- Carries a nine-pin D-sub socket on the rear wall of a bench instrument, and closes the opening round it. There is 220 V inside.
- Datum: midway between the wall's two screw holes, seen from behind. They are 3.4 mm across and 40 apart, one above the other.
- The opening is 29 wide and 33 high, its centre 1 mm to the left.
- The socket stands upright, its centre 9 mm to the left. Its flange, 12.5 × 31, lies on the outside; its shell, 10.7 × 19.3, passes inward. Two M3 screws, 25 apart, hold it.
- Socket and nuts are fitted first and enter the opening together.
- The wall reaches 23 mm left, its lower half rounding off from 13 on, 40 right, and 26 up and down.
- Plugs are pushed on and pulled off by hand; the case is wiped with ethanol.
- 3,000 a year.

The socket goes in with its nuts already on, so the wall's opening is larger than the socket and this plate has to cover the difference. It is a flat moulding, 2 mm thick, from a plain two-plate tool. Flame-retardant ABS is right for a piece that closes a housing with mains inside.

The body is 35 × 38 mm and laps the opening by 2 mm or more on every side. At the lower left the wall rounds away behind it, which leaves a gap of up to about 1 mm. The screws lie outside that outline, so two round ears, 9 mm across, reach out to them.

The socket's cut-out is 11.4 × 20.5 mm, which leaves the shell 0.35 mm at each side and 0.6 at each end. Separate holes for its two screws would leave webs of only 0.65 mm beside the cut-out, too thin to fill or to last. A slot 3.2 mm wide therefore joins the holes to it. The slot is 28.2 mm long, and the socket's 31 mm flange hides it.

CAD program (OpenSCAD, mm):

```openscad
// Port plate.

$fn = 96;

CLEAR_D = 3.4;
PORT_X = 71;
SOCKET_X = 80;
DSUB_CUT = [11.4, 20.5];
DSUB_SCREWS = 25;
PORT = [35, 38];
PORT_SCREWS = 40;
PORT_T = 2;

module rounded_rect(size, r) {
    offset(r = r)
        square([size[0] - 2 * r, size[1] - 2 * r], center = true);
}

module screw_places(pitch) {
    for (y = [-pitch / 2, pitch / 2])
        translate([0, y])
            children();
}

module outline() {
    // fillets where the screw ears meet the plate
    offset(r = -3)
        offset(delta = 3)
            union() {
                rounded_rect(PORT, 4);
                screw_places(PORT_SCREWS)
                    circle(r = 4.5);
            }
}

module dsub_cut() {
    rounded_rect(DSUB_CUT, 2);
    hull()
        screw_places(DSUB_SCREWS)
            circle(d = 3.2);
}

linear_extrude(height = PORT_T)
    difference() {
        outline();
        screw_places(PORT_SCREWS)
            circle(d = CLEAR_D);
        translate([PORT_X - SOCKET_X, 0])
            dsub_cut();
    }
```
